- Holds a plunger switch over the tail of a crank. The tail rises at the end of a lever's travel and presses the plunger.
- Datum: the lower of two M4 threads in a vertical plate's outer face; the other is 14 mm above it.
- Crank tail: its centre plane is 36 mm out from the plate, its top edge 11 mm above the datum at rest, and it rises about 5 mm.
- Switch: M12 x 1 neck 13 mm long, with two 2 mm nuts. The plunger points down, 13 mm below the mounting's underside, and needs a 4 mm gap at rest.
- Allow 10 N on the plunger.
- Motor vibration.
- 400 a year.

An L folded from 2 mm steel sheet does this with a single bend, zinc-plated. The switch's neck is 13 mm long, and the sheet and both nuts take 6 mm of it, which leaves room to move the switch up or down.

The height follows from the crank: 11 mm to the tail, 4 mm of gap and 13 mm of plunger put the shelf's underside at 28 mm. The shelf runs 49 mm out from the plate and has a 12.5 mm hole at 36 mm, over the middle of the tail. The two nuts then set the gap finely.

The bracket is 26 mm wide, which gives the 14 mm nuts a full seat. Under 10 N the shelf and its upright leg give about 0.1 mm together, small beside the 4 mm gap. Two 4.5 mm holes in the upright leg take the M4 screws, and two screws keep it from turning.

The model, in CadQuery:

```python
"""Switch bracket."""

import cadquery as cq

CLEAR = {4: 4.5, 5: 5.5, 6: 6.6, 8: 9}
SHEET = 2
BUSHING = 12
PANEL_HOLE = BUSHING + 0.5
PLATE_X = 107
PLATE_T = 12
PLATE_OUT = PLATE_X + PLATE_T
CRANK_X = 149
CRANK_T = 12
SWITCH_Z = 30
SWITCH_SCREW_ZS = (14, 0)

plunger = CRANK_X + CRANK_T / 2 - PLATE_OUT
bottom = SWITCH_SCREW_ZS[1] - 8

bracket = (
    cq.Workplane("XZ")
    .polyline([
        (0, bottom),
        (SHEET, bottom),
        (SHEET, SWITCH_Z - SHEET),
        (plunger + 13, SWITCH_Z - SHEET),
        (plunger + 13, SWITCH_Z),
        (0, SWITCH_Z),
    ])
    .close()
    .extrude(13, both=True)
)
bracket = bracket.edges("<X and >Z").fillet(2 * SHEET)
bracket = bracket.edges(
    cq.selectors.NearestToPointSelector((SHEET, 0, SWITCH_Z - SHEET))
).fillet(SHEET)

screw_holes = (
    cq.Workplane("YZ")
    .pushPoints([(0, z) for z in SWITCH_SCREW_ZS])
    .circle(CLEAR[4] / 2)
    .extrude(5)
)
panel_hole = (
    cq.Workplane("XY", origin=(plunger, 0, SWITCH_Z))
    .circle(PANEL_HOLE / 2)
    .extrude(-5)
)

result = bracket.cut(screw_holes).cut(panel_hole)
```
